The rod of a prosthetic knee's hydraulic cylinder carries 6.4 kN in compression when the knee brakes, over a 38 mm stroke. It also passes oil from below the piston to above it as the leg straightens, but not the other way. Measure from its lower end. An eye with an M10 × 1 thread has its face at 9 mm. With the leg straight, a 12 mm bushing spans 58.8 to 66.8 mm and the cylinder's floor is at 67. The piston stack, bored 8.1 mm, starts at 69 mm and is 17 mm high with its M8 × 0.75 nut. A 6 mm throttle stem slides inside, its cone ending near 64 mm. A 3 mm ball is the check valve. Flow must nearly stop in the last 4 mm before straight. Grit and water reach the lower end; the need is 1,500 a year.

Sealing and guiding call for a hard, smooth 12 mm surface, so the rod is turned from stainless 420, ground and hard chromed. Shoulders at 9 and 69 mm pass the 6.4 kN to eye and piston. Even if the lower thread took it all, the relief beside it would see 205 MPa, far below the yield of hardened 420.

The oil's way is drilled from both ends: a 6 mm reamed bore for the stem, a 2.5 mm throat, and a 4 mm chamber for the ball, with a 1.5 mm cross pin to keep it in. The edge between chamber and throat is the ball's seat.

Two 2 mm side ports at 62 mm let the oil in. The bushing covers them over the last 3.8 mm, which slows the landing. A 0.8 mm bleed at 67.7 mm stays just above the floor, so the leg still creeps straight. A 4 mm hexagon socket in the top holds the rod while nut and eye are tightened.

The model, in CadQuery:

```python
"""Piston rod."""

import math
import cadquery as cq

EYE_TOP = 9
KEY_AF = 4.05
KEY_DEEP = 3.2
ROD_D, ROD_FOOT, ROD_THREAD, ROD_RELIEF_R, ROD_SHOULDER, ROD_NECK, ROD_TOP = 12, 0, 10, 0.6, 69, 8, 86
ROD_BORE, SIDE_PORT, THROAT_D, BLEED_D, BLEED_Z, BALL_SEAT, BALL_PIN = 6, 62, 2.5, 0.8, 67.7, 72.5, 76.3
POINT = 0.5 / math.tan(math.radians(59))  # height of a drill's point, in diameters
REAM_STOCK, REAM_SHORT, RELIEF_W, RELIEF_RAMP = 0.2, 0.7, 2, 30

ROD_FIT = ROD_D - 0.04

r, thread, neck = ROD_FIT / 2, ROD_THREAD / 2, ROD_NECK / 2

# The relief from the thread's end to its shoulder: a ramp and a round corner
root = thread - 0.65
relief = EYE_TOP - RELIEF_W
ramp = (thread - root) / math.tan(math.radians(RELIEF_RAMP))

rod = (
    cq.Workplane("XZ")
    .moveTo(0, ROD_FOOT)
    .lineTo(thread - 0.7, ROD_FOOT)
    .lineTo(thread, ROD_FOOT + 0.7)
    .lineTo(thread, relief)
    .lineTo(root, relief + ramp)
    .lineTo(root, EYE_TOP - ROD_RELIEF_R)
    .tangentArcPoint((root + ROD_RELIEF_R, EYE_TOP), relative=False)
    .lineTo(r - 0.25, EYE_TOP)
    .lineTo(r, EYE_TOP + 1)
    .lineTo(r, ROD_SHOULDER)
    .lineTo(neck, ROD_SHOULDER)
    .lineTo(neck, ROD_TOP - 0.5)
    .lineTo(neck - 0.5, ROD_TOP)
    .lineTo(0, ROD_TOP)
    .close()
    .revolve(360, (0, 0, 0), (0, 1, 0))
)

# Reamed bore from the foot, throat, and ball seat drilled from the top
bore, throat, seat = ROD_BORE / 2, THROAT_D / 2, 4 / 2
pilot = bore - REAM_STOCK / 2
ream_end = SIDE_PORT + 0.5
pilot_end = ream_end + REAM_SHORT
bores = (
    cq.Workplane("XZ")
    .polyline([
        (0, ROD_FOOT),
        (bore + 0.5, ROD_FOOT),
        (bore, ROD_FOOT + 0.5),
        (bore, ream_end),
        (pilot, ream_end),
        (pilot, pilot_end),
        (throat, pilot_end + 2 * POINT * (pilot - throat)),
        (throat, BALL_SEAT - 2 * POINT * (seat - throat)),
        (seat, BALL_SEAT),
        (seat, ROD_TOP),
        (0, ROD_TOP),
    ])
    .close()
    .revolve(360, (0, 0, 0), (0, 1, 0))
)

# Cross holes: the bleed opens on one side only
side_port = cq.Workplane("XZ", origin=(0, 0, SIDE_PORT)).circle(2 / 2).extrude(ROD_D, both=True)
bleed = cq.Workplane("XZ", origin=(0, ROD_D / 2, BLEED_Z)).circle(BLEED_D / 2).extrude(ROD_D / 2)
ball_pin = cq.Workplane("YZ", origin=(0, 0, BALL_PIN)).circle(1.5 / 2).extrude(ROD_NECK, both=True)

# holds the rod while nut and eye are tightened
key = (
    cq.Workplane("XY", origin=(0, 0, ROD_TOP))
    .polygon(6, KEY_AF / math.cos(math.radians(30)))
    .extrude(-KEY_DEEP)
)

result = rod.cut(bores).cut(side_port).cut(bleed).cut(ball_pin).cut(key)
```
